A magnet coil is wound on a straight insulating tube. This part closes the coil at each end: it holds the turns in place and keeps them off the steel core.

- **Tube:** 45 × 23 mm outside, with corners of 1.7 mm radius.
- **Coil:** 32 mm long; 72 × 50 mm outside with its wrap, with corners of 15.2 mm.
- **Core:** the leg through the tube is 42 × 20 mm and 40 mm long. The yoke behind the coil is 42 mm wide, in line with the tube's 45 mm side. The outer legs begin 26 mm from the centre, across that side.
- **Length:** coil and both cheeks must end at least 4.5 mm below the poles.
- **Wire ends:** start and finish, sleeved to less than 2 mm, leave toward the yoke's side and must pass it.
- **Duty:** 230 V, tested at 1.5 kV to the core; about 80 °C, with a cut-out at 120 °C; potted in resin.
- **Quantity:** two per magnet, 120 a year.

A flat ring is enough, so I rout it from G10 sheet. The flame-retardant grade is good for 130 °C, above the 120 °C at which the cut-out opens.

- **Thickness:** 1.6 mm. Two cheeks and 32 mm of coil make 35.2 mm, which leaves 4.8 mm to the poles. At 2 mm each, only 4 mm would be left.
- **Outline:** 72 × 50 mm with 15.2 mm corners, the same as the wrapped coil. It supports the outermost turn, and stays 1 mm clear of the outer legs so that resin can pass.
- **Opening:** 45.1 × 23.1 mm, 0.05 mm larger than the tube all round, for glue.
- **Wire holes:** two of 2 mm, 25 and 33 mm from the centre. The first lies near the tube, where the winding starts; the second near the outside, where it ends. Both are beyond the yoke's edge at 21 mm, so the wires run past the steel.

Both ends use the same piece; the front one's holes stay empty.

The part in build123d (millimetres):

```python
"""Bobbin cheek."""

from build123d import *

CORE_STACK = 42
CORE_TONGUE = 20
COIL_BUILD = 13
COIL_WRAP = 0.5
BOBBIN_WALL, BOBBIN_CHEEK, BOBBIN_PLAY, BOBBIN_CORNER, BOBBIN_GLUE = 1.2, 1.6, 0.6, 0.5, 0.05
BOBBIN_FLANGE = BOBBIN_WALL + COIL_BUILD + COIL_WRAP
COIL_ENDS, COIL_END_D = [(25, -4), (33, -4)], 2  # the winding's sleeved ends pass through the rear cheek
CUT = Mode.SUBTRACT


def coil_section(build):
    """The outline at a distance from the core's middle leg."""
    with BuildSketch() as section:
        RectangleRounded(CORE_STACK + BOBBIN_PLAY + 2 * build, CORE_TONGUE + BOBBIN_PLAY + 2 * build, BOBBIN_CORNER + build)
    return section.sketch


with BuildPart() as part:
    extrude(coil_section(BOBBIN_FLANGE), BOBBIN_CHEEK)
    extrude(coil_section(BOBBIN_WALL + BOBBIN_GLUE), BOBBIN_CHEEK, mode=CUT)
    with Locations(*COIL_ENDS):
        Hole(COIL_END_D / 2)

result = part.part
```
